Three of these set a microscope's mounting plate level on top of a probe station's column, and each then stays clamped. The plate is 8 mm thick, has M10x0.75 threads and hovers 2 mm above the column; the two threads on its right side are 85 mm apart. Under each jack a steel washer, 10 mm across, 5.3 mm in the bore and 1 mm thick, lies on the column's aluminium. An M5 lock screw, 25 mm long, goes down on the jack's axis into the column and pulls with about 2 kN; it must reach at least 8 mm into the column and must not bend the plate. A thin nut, 2.5 mm high, locks the jack on top of the plate. The fitter adjusts from above with spanners. At 60 stations a year that makes 180.

A lock screw beside the jack would pull the plate down between its supports and spoil the setting. Here the screw runs through the jack's own 5.5 mm bore, so its force goes straight from head to washer.

The foot is 7.5 mm across, smaller than the thread's core, so the jack can be screwed in from above. Its end ring is the smallest area: 2,000 N / 18 mm² = 110 MPa. Stainless steel carries that, and the washer spreads it over the softer aluminium below.

Above the plate the thread goes on for 3.5 mm, 1 mm more than the nut. The last 3 mm are turned to 8.8 mm, so that the nut slips over, and have flats 8 mm apart. One spanner holds the jack there while another tightens the nut. The whole length of 15.5 mm lets the lock screw reach 8.5 mm into the column.

One turn lifts the plate by 0.75 mm, or 0.5° over 85 mm. Everything but the flats is turned from bar.

The model, in CadQuery:

```python
"""Levelling jack. A hollow screw in the levelling plate. Its narrow foot stands on a steel washer, and a nut locks its thread."""

import cadquery as cq

SIDES = (-1, 1)
CLEAR = {2: 2.4, 2.5: 2.9, 3: 3.4, 4: 4.5, 5: 5.5, 6: 6.6}

TRANSPORT_T = 8
LEVEL_GAP = 2
LEVEL_D = 10
LEVEL_PAD = (5.3, 10, 1)
LEVEL_NUT = (12, 2.5)
LEVEL_FOOT, LEVEL_HEAD, LEVEL_FLATS, LEVEL_TOP = 7.5, 8.8, 8, 6.5
LEVEL_THREAD = (-TRANSPORT_T, LEVEL_NUT[1] + 1)

foot, (start, end) = LEVEL_PAD[2] - LEVEL_GAP - TRANSPORT_T, LEVEL_THREAD
edge = 0.1
thread_start = 0.5
thread_end = (LEVEL_D - LEVEL_HEAD) / 2

# A half section of (radius, z) corners, revolved about z
jack = (
    cq.Workplane("XZ")
    .polyline([
        (0, foot),
        (LEVEL_FOOT / 2 - edge, foot),
        (LEVEL_FOOT / 2, foot + edge),
        (LEVEL_FOOT / 2, start),
        (LEVEL_D / 2 - thread_start, start),
        (LEVEL_D / 2, start + thread_start),
        (LEVEL_D / 2, end - thread_end),
        (LEVEL_HEAD / 2, end),
        (LEVEL_HEAD / 2, LEVEL_TOP - edge),
        (LEVEL_HEAD / 2 - edge, LEVEL_TOP),
        (0, LEVEL_TOP),
    ])
    .close()
    .revolve(360, (0, 0), (0, 1))
    .faces(">Z")
    .workplane(origin=(0, 0, 0))
    .hole(CLEAR[5])
)

# Flats on the head
flats = (
    cq.Workplane("XY", origin=(0, 0, end))
    .pushPoints([(s * (LEVEL_FLATS + LEVEL_D) / 2, 0) for s in SIDES])
    .rect(LEVEL_D, 2 * LEVEL_D)
    .extrude(LEVEL_TOP - end)
)

result = jack.cut(flats)
```
